The blade guard of our saw is held firmly at its top. Its lower half still needs steadying, and your part does that from the outside of the arm's right cheek, a flat 12 mm steel plate.

A 25 mm square bar comes across from the guard and ends 4 mm short of the cheek. It has an M12 tapped hole, square to its front face, 21 mm from the cheek. Your part lies against that front face and takes the bolt.

When the blade's belts are tensioned the guard moves up to 20 mm either way along the arm's nose, parallel to the cheek and to the bar's front face. The bolt must be able to clamp anywhere in that range. Allow 0.9 kN from the shaking guard, square to the bar's front face. We need 120 a year, for outdoor use.

The guard must slide and then lock, so the lug is a flat plate with a slot: 13.5 mm wide, with 40 mm between its end centres for the 20 mm each way.

The plate is 8 mm S235, 42 by 80 mm, laser cut complete and welded to the cheek along its 80 mm edge. Weld it along both faces, but with a leg of at most 3 mm on the bar's side: the bar ends 4 mm from the cheek, and a larger bead would keep it from lying flat. The slot lies on its middle, which puts the bolt 21 mm from the cheek and leaves 14 mm of plate on each side. Beyond each end of the slot there are 13 mm.

With the full 0.9 kN at the bolt, the root sees 900 × 21 / (80 × 8² / 6) = 22 MPa. The two free corners are rounded to 10 mm.

The model, in CadQuery:

```python
"""Guard lug. x points to the cheek, which lies at x = 21; y runs along the slot, and z = 0 bears on the bar's front face"""

import cadquery as cq

CLEAR = {3: 3.2, 4: 4.5, 5: 5.5, 6: 6.6, 8: 9, 10: 11, 12: 13.5, 16: 17.5, 20: 20.5}
GUARD_LUG = (42, 80, 8)
GUARD_SLIDE = 20

lug = (
    cq.Workplane("XY")
    .box(*GUARD_LUG, centered=(True, True, False))
    .edges("|Z and <X")
    .fillet(10)
    .faces(">Z")
    .workplane(origin=(0, 0, 0))
    .slot2D(2 * GUARD_SLIDE + CLEAR[12], CLEAR[12], 90)
    .cutThruAll()
)

result = lug
```
